A slide carries the work toward the cutter on two box ways. We need the bar that stops it lifting off the front way.

Datum is the way's outer edge and the underside of its lip. The lip overhangs the way's neck by 25 mm. The slide's foot is 790 mm long, level with the lip's underside, and reaches from 16 to 60 mm outside the edge. Between foot and way stands a loose 15 mm gib, which must not drop out. A tray lies 29 mm below the lip.

Tools reach the foot from above at 50, 220, 400, 530 and 750 mm from its left end, 33 mm outside the edge.

Take the whole 5 kN cut as lift on this bar. The slide travels 224 mm at up to 80 mm/s, with way oil and some chips. Any lift shows in the gear teeth, so keep the play small. Quantity: 30 a year.

The bar runs the slide's full 790 mm, so the lip is held along the whole length. It is 73 mm wide: 50 mm lie outside the way's edge, under foot and gib, and 23 mm reach under the lip, 2 mm clear of the neck.

The top is one flat face, except that the strip under the lip is ground 0.05 mm lower. Screwed hard against the foot, the bar then leaves exactly that running play. The same face keeps the gib in.

Five M16 screws come down through the slide at the free places, and the bar itself is tapped. Its 22 mm thickness gives them 20 mm of thread and stays clear of the tray. Strength isn't critical: 5 kN x 44.5 mm on a section of 710 x 22² / 6 mm³ is about 4 MPa.

C45 bar, milled and ground, suits a plain strip with a sliding face.

The part in CadQuery (millimetres):

```python
"""Front keeper.

The way's outer edge lies at y = -390, with its neck toward +y; the lip's underside is at z = 640, and the foot's left end at x = -110.
"""

import cadquery as cq

PLAY = 0.05  # running and sliding fits
WAY_Y = -390
WAY_LIP = 25
WAY_Z = 640
SLIDE_X = (-110, 680)
KEEPER_WIDTH, KEEPER_THICK = 73, 22
KEEPER_Y = WAY_Y - 33
SCREW_D = 16
SCREW_X = (-60, 110, 290, 420, 640)  # where tools reach the foot from above

length = SLIDE_X[1] - SLIDE_X[0]
inner = WAY_Y + WAY_LIP - 2
relief_y = WAY_Y - 2

bar = (
    cq.Workplane("XY", origin=(0, 0, WAY_Z - KEEPER_THICK))
    .moveTo(SLIDE_X[0], inner - KEEPER_WIDTH)
    .rect(length, KEEPER_WIDTH, centered=False)
    .extrude(KEEPER_THICK)
    .pushPoints([(x, KEEPER_Y) for x in SCREW_X])
    .circle(SCREW_D / 2)
    .cutThruAll()
)

relief = cq.Workplane("XY", origin=(SLIDE_X[0], relief_y, WAY_Z - PLAY)).box(
    length, inner - relief_y, PLAY, centered=False
)

result = bar.cut(relief)
```
